- Last part of a robot joint: passes the gear's torque to the arm and strains measurably under it.
- Range ±34 N m; must survive 66 N m with 60 N m of tilt.
- Datum: output face, z = 0, inward positive; angles from the pin.
- Arm: 32 mm H7 recess, 12 M3 screws on a 27 mm circle from 15°, 3 mm pin at radius 8.5 mm.
- Gear: spline 49.98 mm outside, face at z = 11.5 with a 37 × 1 mm O-ring that seals on this part, 12 M3 button-head screws on a 44 mm circle from 15°, fitted from the arm's side.
- Bolt heads on a 64 mm circle must stay reachable.
- Central tube 9.03 mm, pressed in; its shoulder rests at z = 5.6.
- Inside: eight foil gauges 3 × 1.8 mm; a 32 mm board on three M2 screws, 17 mm circle from 60°; a bonded lid 34.76 mm across at z = 10.2.
- Grease behind the lid must not get out.
- 1,500 a year.

I want a clear signal at 34 N m and no opening for grease, so I make a closed cup whose wall twists. The wall is 35 mm outside and 0.5 mm thick. Its shear is 34,000 / (2π × 17.25² × 0.5) = 36 MPa, about 230 microstrain at the gauges. At 66 N m it is 71 MPa.

Tilt is harder on it: 60 N m adds a nominal 128 MPa, and more at the wall's ends. There I use 1 mm tangent radii and tempered 42CrMo4. The relief under the board cuts 0.3 mm into the inner radius and leaves a sharp step of 0.45 mm. The step's foot is drawn sharp and must get a 0.3 mm radius, from a milling cutter with rounded corners; that stays clear of the board. The flange is only 2 mm thick at the screws, so these roots need a load test.

The flange is 52 mm across, with a lip that centres on the spline and leaves the outer bolts free. All threads and the pin hole in the floor are blind; over the arm's threads 0.6 mm remains.

It is turned from bar, with the thin-walled well cut last, then milled round the board's seats, drilled, tapped and nickel plated outside. The arm's thread holes are finished flat with an end mill, because the 0.75 mm point of a 2.5 mm drill would break through the 0.6 mm.

CAD program (build123d, mm):

```python
"""Torque sensor."""

from math import cos, radians, sin
from build123d import *

Z_PILOT, Z_WELL, Z_RIM_SEAT, Z_SENSOR_LID = 2, 5.6, 9.5, 10.2  # torque sensor
Z_SPLINE = 11.5
EDGE, LEAD_IN = 0.2, 0.3  # chamfers
SLIP = 0.02
BUTTON = (5.7, 1.65, 2, 3.4)
SPLINE_D = 50
SPLINE_CIRCLE = 44
SPLINE_SCREWS = 12
SPLINE_FIRST = 15
TUBE_D = 9
OUTPUT_D = 32
OUTPUT_CIRCLE = 27
OUTPUT_SCREWS = 12
OUTPUT_DEPTH = 4.6
OUTPUT_PIN_D, OUTPUT_PIN_R, OUTPUT_PIN_DEPTH = 3, 8.5, 4
WELL_D, WALL, ROOT_R, SENSOR_D, SENSOR_EDGE, SENSOR_LIP = 34, 0.5, 1, 52, 1.2, 1.2
LID_D = 34.8
SEAT_CIRCLE = 17
SEAT_D = 4.4
SEAT_DEPTH = 4.4
BOARD_RELIEF = (11.8, 32.6, 0.4)
UP = (Align.CENTER, Align.CENTER, Align.MIN)


def polar(r, angle):
    return (r * cos(radians(angle)), r * sin(radians(angle)))


def circle_of(d, count, first=0):
    return [polar(d / 2, first + 360 * k / count) for k in range(count)]


SPLINE_AT = circle_of(SPLINE_CIRCLE, SPLINE_SCREWS, SPLINE_FIRST)
OUTPUT_AT = circle_of(OUTPUT_CIRCLE, OUTPUT_SCREWS, SPLINE_FIRST)
OUTPUT_PIN_AT = (OUTPUT_PIN_R, 0)
SEAT_AT = circle_of(SEAT_CIRCLE, 3, 60)


def outline(base, *corners):
    """Half section of a round piece as (radius, height above base). A corner is (diameter, height) or (diameter, height, chamfer)."""
    raw, points = [Vector(c[0] / 2, c[1] - base) for c in corners], []
    for k, corner in enumerate(corners):
        ends = [raw[k] + (raw[j % len(raw)] - raw[k]).normalized() * corner[2] for j in (k - 1, k + 1)] if len(corner) == 3 else [raw[k]]
        points += [(p.X, p.Y) for p in ends]
    return points


def at(points, z):
    return [(x, y, z) for x, y in points]


def lifted(sketch, z):
    return Pos(0, 0, z) * sketch


WALL_D = WELL_D + 2 * WALL
TORQUE_SENSOR = outline(
    0, (TUBE_D, 0, EDGE), (OUTPUT_D - SLIP, 0, LEAD_IN), (OUTPUT_D - SLIP, Z_PILOT), (WALL_D, Z_PILOT, EDGE), (WALL_D, Z_RIM_SEAT),
    (SENSOR_D, Z_RIM_SEAT, SENSOR_EDGE), (SENSOR_D, Z_SPLINE + SENSOR_LIP, EDGE), (SPLINE_D, Z_SPLINE + SENSOR_LIP, LEAD_IN), (SPLINE_D, Z_SPLINE),
    (LID_D, Z_SPLINE, EDGE), (LID_D, Z_SENSOR_LID), (WELL_D, Z_SENSOR_LID), (WELL_D, Z_WELL), (TUBE_D, Z_WELL, LEAD_IN))
WALL_ROOTS = outline(0, (WALL_D, Z_RIM_SEAT), (WELL_D, Z_WELL))  # radii where the wall meets flange and floor; the board relief cuts the floor's one short and leaves a step


def board_relief():
    """The floor lies a little under the three seats, clear of the board's vias."""
    with BuildSketch() as relief:
        Circle(BOARD_RELIEF[1] / 2)
        Circle(BOARD_RELIEF[0] / 2, mode=Mode.SUBTRACT)
        with PolarLocations(SEAT_CIRCLE / 2 - SEAT_D / 2, 3, 60):
            SlotCenterToCenter(SEAT_D, SEAT_D, mode=Mode.SUBTRACT)
        fillet([v for v in relief.vertices() if abs(Vector(v).length - BOARD_RELIEF[0] / 2) < 0.01 and abs(v.Y) > 0.01], 1.6)
    return relief.sketch


FLOOR_RELIEF = board_relief()

with BuildPart() as sensor:
    with BuildSketch(Plane.XZ) as profile:
        Polygon(*TORQUE_SENSOR, align=None)
        fillet([profile.vertices().sort_by_distance((*root, 0))[0] for root in WALL_ROOTS], ROOT_R)
    revolve(axis=Axis.Z)
    extrude(lifted(FLOOR_RELIEF, Z_WELL), BOARD_RELIEF[2], both=True, mode=Mode.SUBTRACT)
    with Locations(at(SPLINE_AT, Z_SPLINE)):
        Hole(BUTTON[3] / 2, Z_SPLINE - Z_RIM_SEAT)
    with Locations(at(SEAT_AT, Z_WELL)):
        Hole(2 / 2, SEAT_DEPTH)
    with Locations(OUTPUT_AT):
        Cylinder(3 / 2, OUTPUT_DEPTH, align=UP, mode=Mode.SUBTRACT)
    with Locations(OUTPUT_PIN_AT):
        Cylinder(OUTPUT_PIN_D / 2, OUTPUT_PIN_DEPTH, align=UP, mode=Mode.SUBTRACT)

result = sensor.part
```
